Join a pump head to a motor, hold it true to the shaft, and let any seal leak escape before it reaches the motor. Stations run forward from the motor's face; the shaft is level.

At the motor: pilot 114.3 mm in diameter and 3.2 mm high, and four 3/8-16 threads on a 149.2 mm circle at 45°. At the head: a wearplate with a 75.95 mm rim, its rear face at 107.4 mm, and a 42 mm hub reaching back to 100.4 mm. The pump body starts at 109.4 mm and has four M6 threads on a 60 mm square. All clamp load must pass through the wearplate.

Inside turn a 42 mm socket up to 65.4 mm, then a 31 mm seal up to 98.6 mm, where a leak would start.

Loads at 134 mm are 1,140 N sideways with the outlet shut, and 200 N of pipes. The surroundings are damp. We build 2,000 a year.

The liquid touches this part only if the seal leaks, so painted ductile iron does. Sand casting on one core makes the hollow cone, neck and both side windows together; the ends are then turned.

A 9.5 mm flange bolts to the motor, and a bore of 114.35 mm takes the pilot, 4.5 mm deep so that the flange seats first. The cone narrows to a 64 mm neck with 6 mm walls. At the windows the neck sees 1,340 N × 52 mm, about 6 MPa with the windows cut out, so casting sets the wall and not strength. The narrow neck leaves room for a spanner behind the head's screws.

The front recess is 76 mm across and 1.6 mm deep. The adapter ends at 108.95 mm, 0.4 mm short of the body, so the screws squeeze only the wearplate.

Two 22 × 11 mm windows let out leaks and show them. A 10 mm drain low in the cone catches what runs back.

The model, in CadQuery:

```python
"""Adapter."""

from math import acos, cos, radians, sin, sqrt
import cadquery as cq

IN = 25.4
PORT_AT = 5.25 * IN
FOOT_HOLE_AT = PORT_AT - 8.75 * IN
FRONT_AT = FOOT_HOLE_AT + 10 * IN
PILOT_D = 4.5 * IN
BOLT_CIRCLE = 5.875 * IN
FRAME_D = 6.625 * IN
M6_HEAD = 4
BOLT_HOLE_D = 10.5
M6_HOLE_D = 6.6
PLAY = 0.05
HEAD_D = 82
HEAD_PITCH = 60
LUG_R = 7.5
COVER_T = 3.75  # 4 mm plate, ground on the inside
COVER_AT = FRONT_AT - M6_HEAD - COVER_T
BODY_L = 2 * (COVER_AT - PORT_AT)
BODY_AT = COVER_AT - BODY_L
REGISTER_D, REGISTER_DEPTH, GAP = 76, 2, 0.4  # a gap behind the body keeps the screws' load on the wearplate
PLATE_T = 4
ADAPTER_L = BODY_AT - GAP
FLANGE_T, SMALL_FLANGE_T, SMALL_FLANGE_OVER, EDGE_R = 9.5, 8, 0.75, 3
SMALL_FLANGE_AT = ADAPTER_L - SMALL_FLANGE_T
CONE_D, CONE_BLEND, NECK_D, NECK_AT = 124, 6, 64, 68
WALL, PILOT_DEPTH = 6, 4.5
RECESS_DEPTH = PLATE_T - REGISTER_DEPTH - GAP
CONE_SLOPE = (CONE_D - NECK_D) / 2 / (NECK_AT - FLANGE_T)
WINDOW_AT, WINDOW_L, WINDOW_H = 82, 22, 11
DRAIN_AT, DRAIN_D = 25, 10
DRAIN = cq.Plane(
    origin=(0, CONE_SLOPE * (DRAIN_AT - FLANGE_T) - CONE_D / 2, DRAIN_AT), normal=(0, -1, CONE_SLOPE))


def polar(r, angle):
    return r * cos(radians(angle)), r * sin(radians(angle))


def corners(w, h):
    return [(w / 2, h / 2), (w / 2, -h / 2), (-w / 2, -h / 2), (-w / 2, h / 2)]


BOLTS = [polar(BOLT_CIRCLE / 2, 45 + 90 * k) for k in range(4)]
HEAD_SCREWS = corners(HEAD_PITCH, HEAD_PITCH)


def rounded_polygon(*points):
    """A polygon through (x, y), or (x, y, corner radius)."""
    outline = [p[:2] for p in points]
    sketch = cq.Sketch().polygon(outline + outline[:1])
    for x, y, radius in (p for p in points if len(p) == 3):
        sketch = sketch.vertices(cq.selectors.NearestToPointSelector((x, y, 0))).fillet(radius).reset()
    return sketch


def half_section(*points):
    """The section of a round piece through (r, z), or (r, z, corner radius), to revolve about Z."""
    return cq.Workplane("XZ").placeSketch(rounded_polygon(*points))


def head_outline(over=0.0):
    """Outline of cover, body and small flange: flanks tangent to the barrel and to four screw lugs."""
    r = HEAD_D / 2 + over
    flank = acos((HEAD_D / 2 - LUG_R) / (HEAD_PITCH / sqrt(2)))
    return rounded_polygon(*[
        (*polar(r / cos(flank if k % 2 else radians(45) - flank), 45 * k), LUG_R + over if k % 2 else r)
        for k in range(8)])


def small_flange():
    return (
        cq.Workplane("XY", origin=(0, 0, SMALL_FLANGE_AT))
        .placeSketch(head_outline(SMALL_FLANGE_OVER))
        .extrude(SMALL_FLANGE_T)
        .faces("<Z").edges().fillet(EDGE_R)
    )


def adapter_core():
    """The cored room inside cone and neck, with both windows."""
    neck, mouth = NECK_D / 2 - WALL, PILOT_D / 2 - WALL
    knee = NECK_AT - WALL / 4
    room = half_section(
        (0, 0), (mouth, 0), (mouth, knee - (mouth - neck) / CONE_SLOPE, WALL),
        (neck, knee, WALL), (neck, ADAPTER_L), (0, ADAPTER_L)).revolve(360, (0, 0, 0), (0, 1, 0))
    windows = (
        cq.Workplane("YZ")
        .center(0, WINDOW_AT)
        .slot2D(WINDOW_L, WINDOW_H, 90)
        .extrude(NECK_D / 2 + 2 * WALL, both=True)
    )
    return room.union(windows)


adapter = (
    half_section(
        (0, 0), (FRAME_D / 2, 0), (FRAME_D / 2, FLANGE_T, EDGE_R), (CONE_D / 2, FLANGE_T, CONE_BLEND),
        (NECK_D / 2, NECK_AT, EDGE_R), (NECK_D / 2, SMALL_FLANGE_AT, EDGE_R), (REGISTER_D / 2, SMALL_FLANGE_AT),
        (REGISTER_D / 2, ADAPTER_L), (0, ADAPTER_L))
    .revolve(360, (0, 0, 0), (0, 1, 0))
    .union(small_flange())
    .cut(adapter_core())
)

# Register and bolt holes for the NEMA 145TC face
adapter = (
    adapter
    .cut(cq.Workplane("XY").circle((PILOT_D + PLAY) / 2).extrude(PILOT_DEPTH))
    .cut(cq.Workplane("XY").pushPoints(BOLTS).circle(BOLT_HOLE_D / 2).extrude(FLANGE_T))
)

top = cq.Workplane("XY", origin=(0, 0, ADAPTER_L))
adapter = (
    adapter
    .cut(top.circle(REGISTER_D / 2).extrude(-RECESS_DEPTH))
    .cut(top.pushPoints(HEAD_SCREWS).circle(M6_HOLE_D / 2).extrude(-SMALL_FLANGE_T))
    .cut(cq.Workplane(DRAIN).circle(DRAIN_D / 2).extrude(-2 * WALL))
)

result = adapter
```
